- Carries two terminal blocks and the earth point on top of a transformer.
- Datum: plate centre, x to the right, y to the rear.
- Supports: two steel edges at y = ±36 to ±38, and M4 threads at (±78, ±47). Their positions scatter by about 0.5 mm.
- Front block: its body, 126 × 16 mm about (0, -49), hangs through the plate. M3 screws at (±69, -49).
- Rear block: 27 × 16 mm about (0, 49). M3 screws at (±19.5, 49).
- Earth: one M4 screw near the right rear corner, with its thread in this part.
- A 10 mm driver must pass vertically at (±55, ±65).
- Loads: 200 N by hand at the centre; 90 N at one front M3 screw.
- Room: 190 mm wide. Need: 2,000 a year.

One flat sheet of 2 mm DC01 does the job: laser cut, drilled, tapped and zinc plated, with no bend and no die.

It is 168 × 116 mm. Its edges at y = ±58 leave the driver, which reaches in to y = ±60, 2 mm of room. The corners are bevelled by 6 mm.

The blocks sit in notches open to the front and rear edges, with 0.6 mm of play round their bodies. The M3 and M4 threads are cut in the sheet itself, four turns and nearly three, so no loose nuts are needed underneath. The earth thread is at (57.5, 47). The four corner holes are 5.2 mm for M4, which gives 0.6 mm each way for the scatter.

The hand load spans 72 mm: 3,600 N·mm on a strip of about that width gives 75 MPa. The 90 N acts 11 mm outside the support on a 20.4 mm strip beside the notch, at 73 MPa. Yield is at least 140 MPa.

The part in OpenSCAD (millimetres):

```openscad
// Top plate. Notched for the blocks' skirts, and tapped for their screws and the earth screw.

$fn = 96;

CORE_W = 168;
SHEET = 2;
PLATE_M4 = 5.2;  // wide holes take up the scatter of the M4 threads in the supports
PLATE_D = 116;
PLATE_CHAMFER = 6;
ROW_Y = 49;
CORNER_X = 78;
CORNER_Y = 47;
EARTH_X = 57.5;
IN_POLES = 11;
OUT_POLES = 2;
PITCH = 11;
BODY_D = 16;
RIB_T = 2;
END_RIB_T = 3.5;
EAR_SCREW = 6;
BLOCK_PLAY = 0.6;
M3 = 3;
M4 = 4;

function block_length(poles) = poles * PITCH - RIB_T + 2 * END_RIB_T;

function ear_x(poles) = block_length(poles) / 2 + EAR_SCREW;

module chamfered_rectangle(w, d, c) {
    hull() {
        square([w - 2 * c, d], center = true);
        square([w, d - 2 * c], center = true);
    }
}

// Notch for a block's skirt, and the holes of its two ear screws
module block_cutout(poles, side) {
    translate([0, side * (ROW_Y + BODY_D / 2 - BLOCK_PLAY)])
        square([block_length(poles) + 2 * BLOCK_PLAY, 2 * BODY_D], center = true);
    for (x = [-1, 1] * ear_x(poles))
        translate([x, side * ROW_Y])
            circle(d = M3);
}

module outline() {
    difference() {
        chamfered_rectangle(CORE_W, PLATE_D, PLATE_CHAMFER);
        for (x = [-CORNER_X, CORNER_X], y = [-CORNER_Y, CORNER_Y])
            translate([x, y])
                circle(d = PLATE_M4);
        block_cutout(IN_POLES, -1);
        block_cutout(OUT_POLES, 1);
        translate([EARTH_X, CORNER_Y])
            circle(d = M4);
    }
}

linear_extrude(height = SHEET)
    outline();
```
